An electrical cabinet on a tunnel vehicle is built round a folded steel shell that is open at both ends. This part closes an end.

1. The shell is 380 mm deep and 920 mm high outside, of 6 mm sheet, with outside corners of 12 mm radius. Its open front has a lip 50 mm high at top and bottom.
2. Cables enter at both ends at the same place: 250 mm from the back and 80 mm up. Each entry has a snap-in membrane gland for a 60 mm hole; the thickest cable is 32 mm.
3. At one end, two hinges for a 30 kg door sit near the front edge, 160 and 760 mm up. The door closes the cabinet's open front, and its sealing strip, 6 mm wide, bears on the front edge of both ends.
4. Spray water must stay out, and the vehicle shakes.
5. Two per cabinet, 80 a year. One drawing for both ends is preferred.

Because the gland sits at the same place at both ends, a flat plate without a handed feature serves for either: it is simply turned over. It is laser-cut from S235, 380 × 920 mm.

The plate covers the shell's cut edge, and a continuous weld along that edge keeps spray out. It is 6 mm thick like the shell, so both sides of that weld heat alike, and the door's hinges can be welded straight to it without a backing piece. Its front edge, just as wide as the door's sealing strip, is the strip's seat. Along the shell's two front lips, which lie flush with this edge, the weld runs on and is ground flush, as the strip crosses it there; between the lips the edge stays free of weld. The corners have a radius of 8 mm. That is a little less than the shell's 12 mm, so the plate stands slightly proud there and leaves a ledge for the weld.

The only opening is the 60 mm hole for the gland, 250 mm from the back and 80 mm up.

The part in FreeCAD (millimetres):

```python
"""Cabinet end."""

import FreeCAD as App
import Part
from FreeCAD import Vector

CABINET_D = 380
CABINET_H = 920
CABINET_T = 6
CABINET_GLAND = (250, 80)
GROMMETS = {"End gland": (60, CABINET_T)}  # hole and wall

end = Part.makeBox(CABINET_D, CABINET_H, CABINET_T, Vector(0, 0, -CABINET_T / 2))
corners = [e for e in end.Edges if abs(e.CenterOfMass.z) < 1e-6]
end = end.makeFillet(8, corners)

d, wall = GROMMETS["End gland"]
end = end.cut(Part.makeCylinder(d / 2, wall + 2, Vector(*CABINET_GLAND, -wall / 2 - 1)))

result = end
Part.show(result)
```
